- A soft suction tube hangs from a valve inside a reagent bottle. This nut must keep it from slipping out or drawing air.
- Datum: the shoulder above the valve's lower thread; down is positive.
- Valve: M10 x 1 from 0 to 6.3 mm. Below it a thin lip tapers from 8.8 mm across at 6.7 to 7.6 mm at 10.3, where it ends. Closing this lip grips the tube.
- Tube: 6 mm outside, 4 mm inside, going up 12 mm inside the lip and thread.
- Room: 12.7 mm round the axis, to the bottle's neck and a second tube.
- Tightened and loosened by fingers, when the tube is changed or cleaned.
- Liquid and vapour of dilute acids, alkali and ethanol; steam at 121 °C.
- 3,000 a year.

Fingers alone have to close the lip, so the nut works as a slow wedge. Its inner cone has the lip's own slope, 0.6 mm of radius in 3.6 mm. The cone meets the lip while the nut is still about 1 mm from the shoulder. That last millimetre of travel, one turn, closes the lip by about 0.17 mm all round on the tube.

ETFE suits the reagents and the steam. The nut is injection moulded on an unscrewing core that forms the thread and the cone together. The thread is 6.7 mm long, and the tube leaves through a 6.4 mm hole, 0.2 mm clear all round.

Outside it is 14.6 mm across, well inside the 12.7 mm of radius, with ten grooves for wet fingers. Its lower end tapers to 11 mm, so that it finds its way into the neck. It is 12 mm long.

The model, in FreeCAD:

```python
"""Union nut.

z = 0 is its upper face, drawn 0.8 mm below the valve's shoulder, and z runs down.
SUCTION_L and UNION_AT count from the valve's upper end.
"""

import FreeCAD as App
import Part
from FreeCAD import Vector

SUCTION_L = 33.5
UNION_M = 10
UNION_AT = 24
UNION_L = 12


def outline(*points):
    """A closed face through (u, v) on the XZ plane."""
    corners = [Vector(u, 0, v) for u, v in points]
    return Part.Face(Part.makePolygon(corners + corners[:1]))


def rod(d, start, end):
    """A round post or bore from start to end."""
    way = end - start
    return Part.makeCylinder(d / 2, way.Length, start, way)


def flutes(count, r, depth, d, low, high, lean):
    """Finger grooves round a grip of radius r, deeper toward high."""
    at = r - depth + d / 2
    flute = rod(d, Vector(at, 0, low), Vector(at - lean, 0, high))
    return [flute.rotated(Vector(0, 0, 0), Vector(0, 0, 1), 360 * (i + 0.5) / count) for i in range(count)]


end = SUCTION_L - UNION_AT
profile = outline(
    (UNION_M / 2, 0),
    (7.3, 0),
    (7.1, end - 2),
    (5.5, UNION_L),
    (3.2, UNION_L),
    (3.2, end + 1.3),
    (3.56, end + 1.2),
    (4.16, end - 2.4),
    (UNION_M / 2, end - 2.8),
)  # a last turn closes the valve's lip on the tube; the cone is drawn just touching
nut = profile.revolve(Vector(0, 0, 0), Vector(0, 0, 1), 360)
nut = nut.cut(flutes(10, 7.3, 0.6, 3, 1.5, UNION_L, 0.2))

result = nut
Part.show(result)
```
